The stator of a small router spindle motor needs insulation between its enamelled winding and the earthed iron of each slot, on a 380 V inverter supply and at winding temperatures up to 155 °C. Measured from the motor axis, a slot runs from radius 15.8 mm, where it is 5.36 mm wide, to a flat floor at radius 22.2 mm, where it is 8.79 mm wide with 1 mm corner radii; the core is 90 mm long, and a 2 mm wide mouth between the tooth tips opens each slot to the bore. Each slot takes 84 turns of 0.53 mm wire, drawn in after the insulation together with a cap that laps inside its two sides from radius 15.8 to 18.3 mm; 24,000 pieces are needed a year.

The piece has to keep live wire off the iron and leave the slot to the copper. I use 0.2 mm aramid paper, which bears 155 °C. The supply peaks at 380 × 1.41 = 536 V, but an inverter's pulses can reflect at the motor end of a long cable and reach twice that: 1,072 V, or 5.4 kV per mm of paper. Aramid paper stands more than 10. The liner fills only about 4 of the slot's 45 mm².

It is a rectangle cut with a steel-rule die and folded hot along two lines. The floor lies on the slot's floor, and the sides lean in with the teeth. The folds have a 1 mm outside radius, so the paper sits in the corners and takes no extra room there.

The side towards the bore stays open for the wire and the cap. Both sides end at radius 15.8 mm, under the tooth tips, which stop the liner from sliding out into the bore.

At 96 mm long, it stands 3 mm out of the core at each end. That keeps the wire off the sharp edges of the end sheets as it turns towards the next slot.

CAD program (build123d, mm):

```python
"""Slot liner."""

import math
from build123d import *

CORE_L = 90
SLOTS = 12
TOOTH = 3
SLOT_IN = 15.8
SLOT_OUT = 22.2
SLOT_R = 1
LINER_T = 0.2
LINER_OUT = 3


def slot_half(radius):
    """Half the width of a slot between parallel teeth."""
    return radius * math.tan(math.pi / SLOTS) - TOOTH / 2 / math.cos(math.pi / SLOTS)


def slot(start, inset=0, fold=0):
    """A slot along +X from the radius start, inside a lining of the thickness inset; fold rounds its inner corners."""
    end, side = SLOT_OUT - inset, inset / math.cos(math.pi / SLOTS)
    with BuildSketch() as room:
        Polygon(*[(r, s * (slot_half(r) - side)) for r, s in ((start, -1), (end, -1), (end, 1), (start, 1))], align=None)
        fillet(room.vertices().group_by(Axis.X)[-1], SLOT_R - inset)
        if fold:
            fillet(room.vertices().group_by(Axis.X)[0], fold)
    return room.sketch


LINER_L = CORE_L + 2 * LINER_OUT

with BuildPart() as liner:
    with BuildSketch():
        add(slot(SLOT_IN))
        add(slot(SLOT_IN, LINER_T), mode=Mode.SUBTRACT)
    extrude(amount=LINER_L)

result = liner.part
```
